One shaft drives both leg wheels of a toy spider, each with four legs at quarter turns, and must keep them in step while it passes 37 mN m and bends under legs that can push 1.9 N, 80 mm outside its bearings. From its middle, the bearings are 2.62 mm bores at ±12.4 to ±14.8 mm; each plastic hub has a 2.46 mm bore from 15 to 17.6 mm and then a 1.64 mm square socket that closes at 20.8 mm when the hub is 0.2 mm clear of the bearing. A clutch sleeve with a 2.64 mm bore is pressed on from the minus end, to lie from −2.8 to 4.4 mm, where it must stop, and a spring 5.4 mm across pushes against the same place; the housing's inner wall is at 6.5 mm. The toy sells 300,000 a year.

Steps, a collar and square ends on a thin shaft are heading work: wire is extruded to its diameters and upset to the flange, and the knurls that grip hubs and clutch are rolled, with no turning. The knurls lie at ±15.2 to ±17.2 mm for the hubs and at −2.4 to 2.6 mm for the clutch, each with 20 straight crests 0.03 mm proud. Plain seats would be only 0.04 mm larger than the hubs' bores and 0.06 mm larger than the clutch's, and tolerances of ±0.03 mm on the seats and ±0.035 mm on the bores can use up 0.065 mm. Over the crests the grip is 0.1 and 0.12 mm, so at least 0.035 and 0.055 mm remain. In the clutch, 20 crests 5 mm long then still bite 0.0275 mm deep, on 2.75 mm² in all; 37 mN m at a radius of 1.35 mm is 27 N, or 10 MPa, which is light for the acetal sleeve. Boron bolt steel 23MnB4 forms well and is hardened and nickel plated afterwards.

The journals are 2.5 mm. A leg's 1.9 N × 80 mm is 152 N mm, or 99 MPa in that section, which is light for hardened steel.

The square ends are 1.7 mm, a press fit of 0.06 mm in the hubs, and both lie in the same position, so the wheels cannot go on out of step. The overall length of 41.6 mm stops the hubs on their socket floors and so sets the end play.

The hubs' knurls measure 2.56 mm over their crests, so they pass through the 2.62 mm bearings and the sleeve's 2.64 mm bore. The clutch seat is 2.7 mm, larger than the journals, so the sleeve slides freely over the journal and grips only at its place. The flange, 5.6 mm across and 0.9 mm thick, stops the sleeve at 4.4 mm and backs the spring.

The model, in CadQuery:

```python
"""Axle."""

import math
import cadquery as cq

AXLE_D = 2.5
AXLE_L = 41.6
SQUARE, SQUARE_L, AXLE_POINT = 1.7, 3.3, 0.3  # the axle's square ends set both leg wheels in step
DOG_SEAT_D, FLANGE_D, FLANGE_T = 2.7, 5.6, 0.9  # the clutch sleeve passes the hub's knurl freely, and is pressed up to the flange
DOG_X = -2.8
FLANGE_X = 4.4
HUB_KNURL, DOG_KNURL = (15.2, 17.2), (-2.4, 2.6)  # the hubs' knurl lies at both ends
KNURL_CRESTS, KNURL_H = 20, 0.03  # the crests stand so far proud of their seat


def axle_profile():
    """Radius and place along Z, from the axle's minus end to its plus end."""
    r, seat, flange, half, step = AXLE_D / 2, DOG_SEAT_D / 2, FLANGE_D / 2, AXLE_L / 2, AXLE_L / 2 - SQUARE_L
    corner, back = SQUARE / math.sqrt(2), FLANGE_X + FLANGE_T
    end = [(r, step - 0.1), (corner, step), (corner, half - 2 * AXLE_POINT), (SQUARE / 2 - AXLE_POINT / 2, half), (0, half)]
    return [*((x, -z) for x, z in reversed(end)), (r, DOG_X - 0.2), (seat, DOG_X + 0.1), (seat, FLANGE_X), (flange, FLANGE_X), (flange, back - 0.2), (flange - 0.2, back),
            (r + 0.2, back), (r, back + 0.2), *end]


def knurl(d):
    """The section of a straight knurl on a seat of that diameter. The shallow grooves beside its crests are left to the rolls."""
    radii = (d / 2 - 5 * KNURL_H, d / 2 + KNURL_H)  # the crests' feet lie within the seat
    return [(radii[k % 2] * math.cos(math.pi * k / KNURL_CRESTS), radii[k % 2] * math.sin(math.pi * k / KNURL_CRESTS)) for k in range(2 * KNURL_CRESTS)]


def make_axle():
    axle = cq.Workplane("XZ").polyline(axle_profile()).close().revolve(360, (0, 0), (0, 1))
    for z in (AXLE_L / 2 - SQUARE_L, -AXLE_L / 2):
        axle = axle.cut(cq.Workplane("XY").workplane(offset=z).circle(AXLE_D).rect(SQUARE, SQUARE).extrude(SQUARE_L))
    for d, start, end in ((AXLE_D, *HUB_KNURL), (AXLE_D, -HUB_KNURL[1], -HUB_KNURL[0]), (DOG_SEAT_D, *DOG_KNURL)):
        axle = axle.union(cq.Workplane("XY").workplane(offset=start).polyline(knurl(d)).close().extrude(end - start))
    return axle


result = make_axle()
```
